Design the grip by which a technician draws a 0.7 kg power supply out of a server. It stands on the flat steel end panel, in front of the cooling fan. Datum: the fan's axis and the panel's outer face.

- Pull: 100 N, straight out.
- Four 4 mm screws on a 32 mm square, with heads 6.8 across, pass through it and the panel into the fan.
- The fan blows out through a round grille of 18.9 mm radius; cover as little as possible.
- Exhaust air reaches 70 °C.
- The mains inlet begins 21 mm to the right of the axis, the case's side is 21.6 mm to the left, and top and bottom are 20.2 mm away.
- It may stand out 40 mm, including a 12.7 mm wide cord strap wound twice round it, 1.4 mm thick.
- Room for two fingers; flame-resistant; 200,000 a year.

A fixed loop leaves the grille mostly clear and needs no pivots. PA6-GF30 V0, injection moulded, stands the heat.

- **Loop:** 41 wide and 30.3 out, which leaves an opening about 31 × 21 for two fingers and room in front for the strap. The bar is 9 deep and 7 high. At 100 N it sees about 12 MPa.
- **Coring:** pockets from below leave 2.4 walls in the bar, so it cools evenly.
- **Feet:** each leg ends in an upright strip 5 wide, about 2.5 thick, with an eye at both screws. Alone, 50 N in the middle of its 32 span would give 74 MPa, too much for warm, damp nylon. A gusset 12 high and 1.5 thick carries that load, and runs out just short of the screw heads.
- **Cost to the air:** the feet cover about 100 mm² of the grille's edge.
- **Tool:** it parts along the loop's middle, and a side core forms the feet and their holes.

CAD program (CadQuery, mm):

```python
"""Handle."""

from math import radians, tan
import cadquery as cq

FAN_HOLES = 32
FAN_CLEAR = 4.3
HANDLE_OUT, HANDLE_W, HANDLE_H, HANDLE_BAR, HANDLE_LEG = 30.3, 41, 7, 9, 5
HANDLE_WALL, FOOT_T, FOOT_D, FOOT_DRAFT = 2.4, 2.4, 7.4, 0.5
GUSSET_L, GUSSET_H, GUSSET_T = 12, 14, 1.5
FOOT_MIDDLE = FOOT_T + FAN_HOLES / 2 * tan(radians(FOOT_DRAFT))

half, inner = HANDLE_W / 2, HANDLE_W / 2 - HANDLE_LEG
leg_y = (half + inner) / 2

# under the fan's screws
feet = (
    cq.Workplane("YZ")
    .pushPoints([(-leg_y, 0), (leg_y, 0)])
    .rect(HANDLE_LEG - 2, FAN_HOLES)
    .offset2D(1)
    .extrude(-2 * FOOT_T)
    .rarray(FAN_HOLES, FAN_HOLES, 2, 2)
    .circle(FOOT_D / 2)
    .extrude(-2 * FOOT_T)
    .rarray(FAN_HOLES, FAN_HOLES, 2, 2)
    .circle(FAN_CLEAR / 2)
    .cutBlind(-2 * FOOT_T)
    .intersect(
        cq.Workplane("XY")
        .rect(2 * FOOT_MIDDLE, 2 * HANDLE_W)
        .extrude(half, both=True, taper=FOOT_DRAFT)
    )
)

# from each leg's inner wall to its foot
gusset_y = inner + (GUSSET_T + 0.3) / 2
gussets = (
    cq.Workplane("XZ")
    .polyline([(-GUSSET_L, 0), (-1, -GUSSET_H), (-1, GUSSET_H)])
    .close()
    .extrude(half, both=True)
    .intersect(
        cq.Workplane("XY")
        .pushPoints([(0, -gusset_y), (0, gusset_y)])
        .rect(2 * HANDLE_OUT, GUSSET_T)
        .extrude(GUSSET_H, both=True, taper=1)
    )
)

loop = (
    cq.Sketch()
    .polygon(
        [
            (-1, half),
            (-HANDLE_OUT, half),
            (-HANDLE_OUT, -half),
            (-1, -half),
            (-1, -inner),
            (HANDLE_BAR - HANDLE_OUT, -inner),
            (HANDLE_BAR - HANDLE_OUT, inner),
            (-1, inner),
            (-1, half),
        ]
    )
    .vertices(">>X[1]")
    .fillet(1)
    .reset()
    .vertices("<X")
    .fillet(3.5)
    .reset()
)

# bar and legs are cored from below
bar_x = HANDLE_BAR / 2 - HANDLE_OUT
slot_x = (HANDLE_BAR - HANDLE_OUT - FOOT_T) / 2 - 1
cores = (
    cq.Workplane("XY", origin=(0, 0, -HANDLE_H / 2))
    .pushPoints([(bar_x, -11.4), (bar_x, 0), (bar_x, 11.4)])
    .rect(HANDLE_BAR - 2 * HANDLE_WALL - 2, 9.8 - 2)
    .offset2D(1)
    .extrude(HANDLE_H - HANDLE_WALL, taper=1)
    .pushPoints([(slot_x, -leg_y), (slot_x, leg_y)])
    .slot2D(HANDLE_OUT - HANDLE_BAR - 2 * FOOT_T, 1.5)
    .extrude(HANDLE_H - HANDLE_WALL, taper=1)
)

handle = (
    cq.Workplane("XY")
    .placeSketch(loop)
    .extrude(HANDLE_H / 2, both=True, taper=2)
    .faces("<Z or >Z")
    .edges("not >X")
    .chamfer(1.1)
    .cut(cores)
    .union(feet)
    .union(gussets)
)

result = handle
```
